- Crossmember at the back of an outdoor resistor enclosure. It ties the legs of two end walls, carries an equipment deck and the floor, and holds a junction box. 150 a year.
- Datum: x from mid-width toward the cable end, z from the pad, depth inward from the legs' inner faces.
- Legs: flat from x = ±571.5 to ±605.5. M8 carriage bolts enter from outside at x = ±590.5, z = 161 and 233; their 8 mm square necks stand 1 mm proud inside.
- Deck: rests at z = 248. M6 screws from above at x = -405, -5, 215 and 425, depth 34.5.
- Floor: underside at z = 148, edge at depth 5.
- Junction box: on the outer face. M6 screws at x = 260 and 420, z = 202; M25 gland at x = 280, z = 182.
- Load: 60 kg on two rails, doubled for lifting: 60 x 9.81 x 2 / 2 = 589 N.
- Rain and sun; little tooling money.

The rail has to offer three seats: one on top, one near the bottom and one on its outer face. A channel gives all three from one sheet, so I laser cut and bend 2 mm galvanised steel and powder coat it, without a dedicated tool.

It is 102 mm high and 1209 mm long, which stops 1 mm short of each leg's corner bend. The 50 mm flanges leave 15.5 mm beyond the deck screws and put 45 mm under the floor's edge. Even with the whole load at midspan, bending is 589 x 1181 / 4 / 11,500 mm³ = 15 MPa.

The leg bolts pass through 13 mm round holes. A neck 8 mm square measures 11.3 mm across its corners, so it can't hold the rail off the leg.

Two millimetres of sheet would give an M6 screw only two threads. The deck and box holes are therefore 8.7 mm, for pressed-in nuts. The gland hole is 25.3 mm.

CAD program (CadQuery, mm):

```python
"""Rear rail, lying on its outer face: x as in the brief, y upward from 197 mm above the pad, z the depth inward."""

import cadquery as cq

WIDTH = 1219
DEPTH = 813
SHEET = 2  # every bend has an inside radius of one thickness
KNEE = 2 * SHEET
SEAM = 2
LEG = 38
RAIL_Z, RAIL_H, RAIL_BOLTS = 197, 102, 72
RAIL_FLANGE = 50
LEG_X = WIDTH / 2 - LEG / 2
PANEL_L = WIDTH - 2 * KNEE - SEAM
NECK_CLEAR = 13
CLINCH_HOLE = 8.7
BANK_X = -205
POST_SPAN = 400
CHANNEL_X = (BANK_X - POST_SPAN / 2, BANK_X + POST_SPAN / 2)
DECK_BOLT_Y = 370
PLATE_BOLT_X = (215, 425)
GLAND_HOLE = 25.3
SIGNAL_X = 280
BOX_Z = 182
BOX_ENTRY = 60
BOX_X = SIGNAL_X + BOX_ENTRY
BOX_SPOTS = [(-80, 20), (80, 20)]


def trough(width, floor, radius):
    """A block from z = `floor` up to the flange tops, its long bottom edges rounded."""
    return (
        cq.Workplane("XY", origin=(0, 0, floor))
        .box(PANEL_L, width, RAIL_FLANGE - floor, centered=(True, True, False))
        .edges("|X and <Z")
        .fillet(radius)
    )


def make_lower_rail():
    rail = trough(RAIL_H, 0, KNEE).cut(trough(RAIL_H - 2 * SHEET, SHEET, SHEET))
    return (
        rail.copyWorkplane(cq.Workplane("XY"))
        .rarray(2 * LEG_X, RAIL_BOLTS, 2, 2)
        .circle(NECK_CLEAR / 2)
        .cutBlind(SHEET)
        .copyWorkplane(cq.Workplane("XZ"))
        .pushPoints([(x, DEPTH / 2 - SHEET - DECK_BOLT_Y) for x in CHANNEL_X + PLATE_BOLT_X])
        .circle(CLINCH_HOLE / 2)
        .cutBlind(-RAIL_H)
    )


result = (
    make_lower_rail()
    .copyWorkplane(cq.Workplane("XY"))
    .pushPoints([(SIGNAL_X, BOX_Z - RAIL_Z)])
    .circle(GLAND_HOLE / 2)
    .cutBlind(SHEET)
    .copyWorkplane(cq.Workplane("XY"))
    .pushPoints([(BOX_X - x, BOX_Z - RAIL_Z + y) for x, y in BOX_SPOTS])
    .circle(CLINCH_HOLE / 2)
    .cutBlind(SHEET)
)
```
